Two refrigerant valves and a filter drier hang in thin copper pipework next to a compressor. They need a firm support, so that shaking does not fatigue the brazed joints.

Datum: cabinet centre x = 0, front y = 0, floor z = 0.
- Deck: steel, surface z = 72.5, M4 tapped at x = -137, y = 270, 362 and 440.
- Valve lugs and drier clip bear on the plane x = -153 from the left. Each is 2 mm thick and takes M4 x 6 screws, driven from the left: valves at y = 254, 286, 424 and 456, z = 137; clip at y = 362, z = 128.7.
- No access from the right once the compressor is in, whose mounting plate begins at x = -120.
- Pipes cross above z = 200.
- Carried mass 0.8 kg, its centre at most 100 mm above the deck, as the valves' coils stand above their lugs; allow 3 g of shaking.
- Condensate may drip on it.
- One per machine, 2,000 machines a year.

All five fixing points lie in one plane, so a single angle does it: a wall at x = -153 up to z = 152 and a 26 mm foot on the deck, 222 mm long. The foot turns to the right, under the wall's free side, and stays 7 mm clear of the compressor's plate.

Strength is no issue. 0.8 kg at 3 g is 24 N, and at 100 mm above the deck it bends the 222 x 2.5 mm section at about 10 MPa. The thickness comes from the threads. Nobody can hold a nut on the right, so the wall itself is tapped M4, and 2.5 mm gives three and a half threads without collars or inserts. An M4 x 6 screw through a 2 mm lug passes right through them.

The foot has three 4.5 mm clearance holes. The sheet is galvanised, so dripping water needs no paint. Punching, tapping and one bend make the whole part.

The model, in FreeCAD:

```python
"""Valve bracket."""

import FreeCAD as App
import Part
from FreeCAD import Vector
from math import radians, sin, sqrt

RIGHT, BACK, UP = Vector(1, 0, 0), Vector(0, 1, 0), Vector(0, 0, 1)
LEFT, FRONT, DOWN = -RIGHT, -BACK, -UP
SIDES = (-1, 1)
BASE_T = 2.5
CLEAR = {3: 3.4, 4: 4.5, 5: 5.5, 6: 6.6}
CASTOR_H = 70
DECK = CASTOR_H + BASE_T
TUBE_PITCH = 25.4
ROWS = 4
ROW_TUBES = 11
COIL = Vector(0, 123, 238)
CIRCUIT = [COIL + Vector(0, ((ROWS - 1) / 2 - row) * sin(radians(60)), (-1) ** row * (k - (ROW_TUBES - 1.5) / 2)) * TUBE_PITCH
           for row in range(ROWS) for k in range(ROW_TUBES)]  # the condenser's tubes, in the order of flow; the drier lies level with the last
PIPE_X = -170
STUB_X = -135
EVAPORATOR = Vector(-120, 577.5, 237)
BOIL_IN = Vector(STUB_X, EVAPORATOR.y - 21, EVAPORATOR.z - 86)
HOT_TEE, COLD_TEE = [Vector(PIPE_X, y, BOIL_IN.z) for y in (200, 510)]
TEE_STOP, VALVE_STOP, LINK_L = 5, 13, 52
HOT_VALVE = HOT_TEE + BACK * (TEE_STOP + LINK_L + VALVE_STOP)
EXPANSION = COLD_TEE + FRONT * (TEE_STOP + LINK_L + VALVE_STOP)
DRIER = Vector(PIPE_X, 362, CIRCUIT[-1].z)
BRACKET_X, BRACKET_Y, BRACKET_TOP, LUG_T = PIPE_X + 17, (244, 466), 152, 2
VALVE_HOLES = [Vector(BRACKET_X - PIPE_X - LUG_T, s * 16, -14) for s in SIDES]
CLIP_HOLE = Vector(BRACKET_X - PIPE_X - LUG_T, 0, 24)
SCREWS = {
    "Valve bracket screw": ([Vector(BRACKET_X + 16, p.y, DECK + BASE_T) for p in (HOT_VALVE, DRIER, EXPANSION)], UP),
    "Valve screw": ([p + hole for p in (HOT_VALVE, EXPANSION) for hole in VALVE_HOLES] + [DRIER + CLIP_HOLE], LEFT),
}


def rods(points, way, d, length):
    return [Part.makeCylinder(d / 2, length, p, way) for p in points]


def under(name, depth):
    """The points of a set of screws at a depth below their heads, and the way the screws point."""
    points, way = SCREWS[name]
    return [p - way * depth for p in points], -way


def angle(span, x, z, width, top, t):
    """Sheet bent to an L, with its outer corner at x, z and an inside radius t."""
    def at(dx, dz):
        return Vector(x + dx, span[0], z + dz)

    def bend(start, r, end):
        middle = 2 * t - r * sqrt(0.5)
        return Part.Arc(start, at(middle, middle), end).toShape()

    height = top - z
    outer = [at(0, height), at(0, 2 * t), at(2 * t, 0), at(width, 0)]
    inner = [at(width, t), at(2 * t, t), at(t, 2 * t), at(t, height)]
    section = Part.Wire([
        Part.LineSegment(outer[0], outer[1]).toShape(),
        bend(outer[1], 2 * t, outer[2]),
        Part.LineSegment(outer[2], outer[3]).toShape(),
        Part.LineSegment(outer[3], inner[0]).toShape(),
        Part.LineSegment(inner[0], inner[1]).toShape(),
        bend(inner[1], t, inner[2]),
        Part.LineSegment(inner[2], inner[3]).toShape(),
        Part.LineSegment(inner[3], outer[0]).toShape(),
    ])
    return Part.Face(section).extrude(BACK * (span[1] - span[0]))


bracket = angle(BRACKET_Y, BRACKET_X, DECK, 26, BRACKET_TOP, BASE_T)
holes = rods(*under("Valve bracket screw", 0), CLEAR[4], BASE_T)
holes += rods(*under("Valve screw", LUG_T), 4, BASE_T)
bracket = bracket.cut(holes)

result = bracket
Part.show(result)
```
